Design the tyre for the free-rolling rear wheels of an underwater pool cleaner. The axle runs 66 mm above the floor. Measured from the inner edge of the wheel, the rim has a radius of 59.5 mm up to 19.6 mm, then steps up to 61 mm as far as the outer face, at about 23.5 mm. Six beads, 20 mm long and 0.9 mm high, stand evenly spaced on that step, from 19.6 to 21.5 mm; their outer sides slope. Under water a tyre bears only 3 to 4 N, yet one of the two must grip a vinyl floor when its wheel is locked. Standing on the pool's edge full of water, each carries about 32 N. The tyre has to go on by hand and stay on in chlorinated water. 300,000 a year.

Grip on vinyl at 3 N and fitting by hand both ask for a soft, stretchy material, so the tyre is moulded in TPE. On the rim its radius is 66 mm, the height of the axle, and it is 23 mm wide with edges rounded to 3 mm, which are kind to the liner.

The bore is 58.8 mm in radius on a rim of 59.5 mm. That stretch of 1.2% keeps it tight without glue. It also swells the tread: moulded to a radius of 66 mm, it grows to about 66.6 mm and carries the axle 0.6 mm too high. So the tread is moulded to a radius of 65.4 mm, which grows to 66 mm on the rim. The tyre slides on from the wheel's inner side until its own step meets the one in the rim at 19.6 mm, so it cannot work outward.

Six pockets, 0.05 mm deeper and 1 mm longer than the beads, snap over them. They stop it from creeping back inward and from turning on the rim when the wheel is locked. They are shallow enough for the soft tyre to strip off the mould, which parts at the middle of the tread.

The model, in build123d:

```python
"""Rear tyre."""

import math
from build123d import *

REAR_RADIUS = 66
TYRE_WIDTH = 23
RIM_RADIUS = 59.5
DISC_RADIUS = 61
RIM_BEADS, RIM_BEAD, RIM_BEAD_AT, TYRE_STRETCH = 6, 0.9, 19.6, 0.7
TYRE_SWELL = 0.6  # the tread's radius grows by so much as the tyre stretches on to the rim


def tan(degrees):
    return math.tan(math.radians(degrees))


def outline(corners, radius=0.0, grow=0.0, z=0.0):
    """A polygon (counter-clockwise) with rounded corners, moved outward by grow."""
    points = [Vector(*c[:2], z) for c in corners]
    radii = radius if isinstance(radius, (tuple, list)) else [radius] * len(points)
    bends = []
    for before, at, after, r in zip([points[-1], *points], points, [*points[1:], points[0]], radii):
        come, go = (at - before).normalized(), (after - at).normalized()
        turn = math.atan2(come.cross(go).Z, come.dot(go))
        out = Vector((come + go).Y, -(come + go).X).normalized()
        at += out * (grow / math.cos(turn / 2))
        r = r and max(r + math.copysign(1, turn) * grow, 0.3)
        back = r * abs(math.tan(turn / 2))
        bends.append((at - come * back, at - out * math.copysign(r / math.cos(turn / 2) - r, turn), at + go * back) if r else (at,))
    edges = []
    for bend, following in zip(bends, [*bends[1:], bends[0]]):
        edges += [Edge.make_three_point_arc(*bend)] if len(bend) > 1 else []
        edges.append(Edge.make_line(bend[-1], following[0]))
    return Wire(edges)


def box(x0, x1, y0, y1):
    return [(x0, y0), (x1, y0), (x1, y1), (x0, y1)]


def prism(corners, z0, z1, radius=0.0, draft=0.0, grow=0.0):
    """The outline at z0, drawn to z1; it narrows on its way by the draft."""
    foot = outline(corners, radius, grow, z0)
    if not draft:
        return Solid.extrude(Face(foot), (0, 0, z1 - z0))
    return Solid.make_loft([foot, outline(corners, radius, grow - abs(z1 - z0) * tan(draft), z1)], ruled=True)


def section(profile, radius=0.0):
    """A sketch of (radius, z) corners, to be revolved about z."""
    return Face(Plane.XZ * outline(profile, radius))


def turned(profile, at=(0, 0), radius=0.0):
    return Pos(*at) * Solid.revolve(section(profile, radius), 360, Axis.Z)


def rim_beads(grow=0.0):
    """The beads at the edge of the disc, which lie in pockets of the tyre."""
    r, z = DISC_RADIUS + RIM_BEAD + grow, RIM_BEAD_AT
    bead = Rot(0, 0, 180) * turned([(r - 1.5, z), (r, z), (r, z + 1), (r - 1.5, z + 2.5)]) & prism(box(50, 70, -10 - 10 * grow, 10 + 10 * grow), z - 1, z + 3)
    return [Rot(0, 0, 360 * k / RIM_BEADS) * bead for k in range(RIM_BEADS)]


with BuildPart() as tyre:
    seat, tread = RIM_RADIUS - TYRE_STRETCH, REAR_RADIUS - TYRE_SWELL
    revolve(section([(seat, 0), (tread, 0), (tread, TYRE_WIDTH), (DISC_RADIUS + 0.05, TYRE_WIDTH), (DISC_RADIUS + 0.05, RIM_BEAD_AT), (seat, RIM_BEAD_AT)], (0, 3, 3, 0, 0, 0)), Axis.Z)
    add(rim_beads(0.05), mode=Mode.SUBTRACT)

result = tyre.part
```
